This frame holds a 12 inch open-frame display on the sloping front of a robot's plastic body and keeps splashing water out. The body wall is 3 mm thick with an opening of 249 × 175 mm; the display's flange, 258 × 184 × 7 mm with 4 mm corner radii, rests on the outside of that wall around the same centre, its visible area is 252 × 178 mm, and 1.5 mm foam has to be squeezed to 1 mm both on the flange's front and between frame and wall. Measured up the slope, the flat of the wall ends 102 mm above the display's centre. People brush past it, no screw may show from the front, and 100 are made a year.

No screw may show, so twelve tapping screws come from inside the body into blind holes that end 7.7 mm from the wall. With a 10 mm frame, 2.3 mm of plastic stays in front of them.

I rout it from ABS sheet. At 100 a year that needs no mould, and the frame expands with the wall it sits on. The back is cut first. Its rebate is 259 × 185 mm and 8 mm deep: 7 mm for the flange and 1 mm for the squeezed foam. The remaining 2 mm front ledge laps the flange by 3 mm all round.

A rim 2 mm wide touches the wall. Inside it the back is 1 mm lower, so the screws pull the frame to a hard stop and the foam can't be crushed. Outside it measures 282 × 210 mm, which leaves room for screws on all four edges. Its outline sits 3 mm lower than the glass, so its top edge, 102 mm above the display's centre, stays on the flat of the wall. The front edge is rounded by 3 mm for those who brush past.

The part in build123d (millimetres):

```python
"""Bezel. The origin is behind the middle of the glass. It stops on a lip, inside which its gasket lies."""

from build123d import *

GASKET_GAP = 1
GLASS, GLASS_UP = (252, 178), 120
BEZEL, BEZEL_UP, BEZEL_T, BEZEL_R, BEZEL_SCREWS = (282, 210), 117, 10, 16, ((270, 70), (192, 90))
BEZEL_LIP, BEZEL_SCREW_DEPTH = 2, 7.7
DISPLAY_FLANGE = (258, 184, 7)
REBATE = 8
BEZEL_ROWS = [[(s * across / 2, k * pitch) for s in (-1, 1) for k in (-1, 0, 1)] for across, pitch in BEZEL_SCREWS]
BEZEL_SPOTS = [*BEZEL_ROWS[0], *((x, y) for y, x in BEZEL_ROWS[1])]  # from the middle of the glass


def bezel_outline(inset):
    with BuildSketch() as edge:
        with Locations((0, BEZEL_UP - GLASS_UP)):
            RectangleRounded(*(v - 2 * inset for v in BEZEL), BEZEL_R - inset)
    return edge.sketch


def bezel_rebate():
    with BuildSketch() as edge:
        RectangleRounded(DISPLAY_FLANGE[0] + 1, DISPLAY_FLANGE[1] + 1, 4)
    return edge.sketch


with BuildPart() as bezel:
    with BuildSketch():
        add(bezel_outline(0))
        RectangleRounded(*GLASS, 4, mode=Mode.SUBTRACT)
    extrude(amount=BEZEL_T)
    fillet(bezel.faces().sort_by(Axis.Z)[-1].outer_wire().edges(), 3)
    extrude(bezel_rebate(), REBATE, mode=Mode.SUBTRACT)  # it holds the display
    extrude(bezel_outline(BEZEL_LIP), GASKET_GAP, mode=Mode.SUBTRACT)
    with Locations(*BEZEL_SPOTS):
        Hole(2.3 / 2, BEZEL_SCREW_DEPTH)

result = bezel.part
```
